- End fitting of a drone's removable rotor arm. It plugs into a socket on the body and carries the arm's bending: 36 Nm at the socket's mouth.
- Datum: the socket's outer face; "in" is toward the body.
- Socket: bore 36 H7, 41.5 mm deep, with an O-ring at its mouth. A 5 mm key pin stands 2.3 mm into the bore, 27 mm in. It sets the arm's angle, but mustn't stop the arm.
- A hand-tightened collar, thread M45 x 1.5, has an inner shoulder of 41 mm bore that presses the fitting against the datum face; the shoulder stops 4 mm out.
- Arm: tube with a 38.4 mm bore, starting 4 mm out; four M3 screws 24 mm out, at 45° to the key.
- Inside: a connector plate 33.1 mm across rests with its outer face 20 mm in; leads run on into the arm. A tab on the plate's rim, 5 mm wide and in line with the key pin, reaches 17.6 mm from the axis; the fitting must hold it, which sets the connector's angle.
- Plugged in and out daily, in rain and dust. 1200 a year.

It is a hollow round part with close fits, so I turn it from 6061-T6 tube in two chuckings and mill the key slot. It is anodised all over, because bare aluminium sliding in aluminium would gall.

The nose is 35.95 mm across and 40 mm long, 0.05 mm under the bore before coating and 1.5 mm short of its bottom. So only the flange stops the arm. This is 43 mm across: wide enough for the collar's shoulder to catch, yet small enough to pass its thread.

Beside the flange the section is 35.95 by 33.5 mm: 36 Nm over 1122 mm³ is 32 MPa. The tail, 38.1 x 40 mm, leaves 0.15 mm for glue in the arm. Its wall is 2.3 mm where the screws bite and thins to 1 mm at the end, to soften the step in stiffness.

The slot is 5.1 mm wide, flared at its mouth to catch the pin, and 23 mm long, so the pin never reaches its end and the plate's tab lies where the slot still has its full width. A ring of 32 mm bore stops the connector plate.

The model, in FreeCAD:

```python
"""Arm spigot. z = 0 is the nose's inner end, 40 mm in from the datum; z runs out along the arm, and x points to the key.
SLEEVE_END, SPIGOT_START and ARM_SCREW_AT count from the body's centre."""

import math

import FreeCAD as App
import Part
from FreeCAD import Vector

SLEEVE_END = 330
SEAT_D, SEAT_PLAY, ENGAGED = 36, 0.05, 40
FLANGE_D, FLANGE_T = 43, 4
TAIL_D, TAIL_L = 38.1, 40
SPIGOT_START = SLEEVE_END - ENGAGED
SPIGOT_BORE, LAND_L, TAIL_BORE = 33.5, 12, 36.1
CARRIER_SEAT = 33.2
CARRIER_DEPTH = 20
CARRIER_STOP = 32
STOP_L = 4
KEY_D = 5
KEY_SLOT = 23
KEY_PLAY = 0.1
KEY_FLARE = 1.5
ARM_SCREW_AT = 354
SCREW_ANGLES = [45, 135, 225, 315]
LEAD_IN = 0.5


def half_section(points):
    """A closed outline of (radius, height) points, ready to be revolved about z."""
    outline = [Vector(r, 0, z) for r, z in points]
    return Part.Face(Part.makePolygon(outline + outline[:1]))


SPIGOT_L = ENGAGED + FLANGE_T + TAIL_L
LAND_END = ARM_SCREW_AT - SPIGOT_START + LAND_L / 2

nose, flank = (SEAT_D - SEAT_PLAY) / 2, (KEY_D + KEY_PLAY) / 2
spigot = half_section([
    (CARRIER_SEAT / 2, 0), (nose - LEAD_IN, 0), (nose, LEAD_IN), (nose, ENGAGED), (FLANGE_D / 2, ENGAGED), (FLANGE_D / 2, ENGAGED + FLANGE_T),
    (TAIL_D / 2, ENGAGED + FLANGE_T), (TAIL_D / 2, SPIGOT_L - 1), (TAIL_D / 2 - 0.3, SPIGOT_L), (TAIL_BORE / 2, SPIGOT_L),
    (TAIL_BORE / 2, LAND_END), (SPIGOT_BORE / 2, LAND_END), (SPIGOT_BORE / 2, CARRIER_DEPTH + STOP_L), (CARRIER_STOP / 2, CARRIER_DEPTH + STOP_L),
    (CARRIER_STOP / 2, CARRIER_DEPTH), (CARRIER_SEAT / 2, CARRIER_DEPTH)]).revolve(Vector(0, 0, 0), Vector(0, 0, 1), 360)

for a in SCREW_ANGLES:
    out = Vector(math.cos(math.radians(a)), math.sin(math.radians(a)), 0)
    start = out * (SPIGOT_BORE / 2 - 4) + Vector(0, 0, ARM_SCREW_AT - SPIGOT_START)
    spigot = spigot.cut(Part.makeCylinder(3 / 2, 8, start, out))

# The key slot, open and flared at the nose's end, is cut from inside the bore to 1 mm outside the nose
x = nose - 4
slot_end = KEY_SLOT - flank
sides = Part.makePolygon([
    Vector(x, -flank, slot_end), Vector(x, -flank, KEY_FLARE), Vector(x, -flank - KEY_FLARE, 0),
    Vector(x, flank + KEY_FLARE, 0), Vector(x, flank, KEY_FLARE), Vector(x, flank, slot_end)])
end = Part.Arc(Vector(x, flank, slot_end), Vector(x, 0, KEY_SLOT), Vector(x, -flank, slot_end)).toShape()
key_slot = Part.Face(Part.Wire(sides.Edges + [end])).extrude(Vector(5, 0, 0))
spigot = spigot.cut(key_slot)

result = spigot.removeSplitter()
Part.show(result)
```
